On the side away from its motor, a camera gimbal's tilt fork turns in a small ball bearing. We need the piece that joins the two and lets the cable through along the axis. Positions are in mm along that axis, from the bearing's outer face inward.

- Bearing: 4 mm bore, from 0 to 2. Its inner ring is 5 mm across at the face, and nothing that turns may touch the outer ring.
- Fork: a 4.04 mm hole that starts at 4.2 and opens into a cable channel at 6.
- Cable: three thin wires and a 0.31 mm coaxial lead, a bundle of about 1.3 mm. It enters from outside in a bend and twists as the fork tilts through 215°.

The fork and camera weigh about 24 g. The cable must not chafe. One per aircraft, so 200,000 a year.

A hollow pin that doubles as the cable's bush answers both needs. PA6 is smooth against wire insulation, and injection moulding can round the edges that the wires bend over.

The shank is 3.96 mm across and 6 mm long. It passes through the bearing, crosses the gap and ends flush with the fork's cable channel, with 1.8 mm of it in the fork. It is glued at both places. Its tip is chamfered to find the holes.

The bore is 2.7 mm, twice the bundle, so the wires can twist without binding. That leaves a wall of 0.63 mm, enough for a 24 g gimbal.

A head 4.8 mm across and 0.8 mm thick sets the depth. It is smaller than the 5 mm inner ring, so it can't rub on the outer one. The bore flares to 4 mm at the head's face, where the cable bends in.

Sharp edges would chafe the cable at the flare and at the bore's inner end, where it turns into the fork's channel. The edge at the head is therefore rounded to a radius of 0.5 mm, and so is the crease where the flare begins. The inner edge is rounded to 0.3 mm, for which the 0.45 mm wide face at the tip has room. The mould's two core pins meet halfway along the bore, so their parting line is clear of both bends.

CAD program (build123d, mm):

```python
"""Trunnion. z = 0 is the bearing's outer face; the head stands above it, and the shank runs inward, toward -z."""

from build123d import *

BOND = 0.04
IDLER = (4, 7, 2)
TRUNNION_BORE, TRUNNION_HEAD, TRUNNION_L = 2.7, (4.8, 0.8), 6
MOUTH_ROUND, TIP_ROUND = 0.5, 0.3  # radii of the edges that the cable bends over


def revolved(profile):
    with BuildPart() as part:
        with BuildSketch(Plane.XZ):
            Polygon(*profile, align=None)
        revolve(axis=Axis.Z)
    return part.part


r, bore, (head, thick) = IDLER[0] / 2, TRUNNION_BORE / 2, TRUNNION_HEAD

trunnion = revolved([(bore, -TRUNNION_L), (r - 0.2, -TRUNNION_L), (r - BOND / 2, 0.3 - TRUNNION_L), (r - BOND / 2, 0), (head / 2, 0), (head / 2, thick), (bore + 0.3, thick), (bore, 0)])
for z, radius in ((thick, MOUTH_ROUND), (0, MOUTH_ROUND), (-TRUNNION_L, TIP_ROUND)):  # at each height the bore's edge is the smallest
    bore_edge = trunnion.edges().filter_by(lambda edge: abs(edge.center().Z - z) < 0.01).sort_by(SortBy.RADIUS)[0]
    trunnion = trunnion.fillet(radius, [bore_edge])

result = trunnion
```
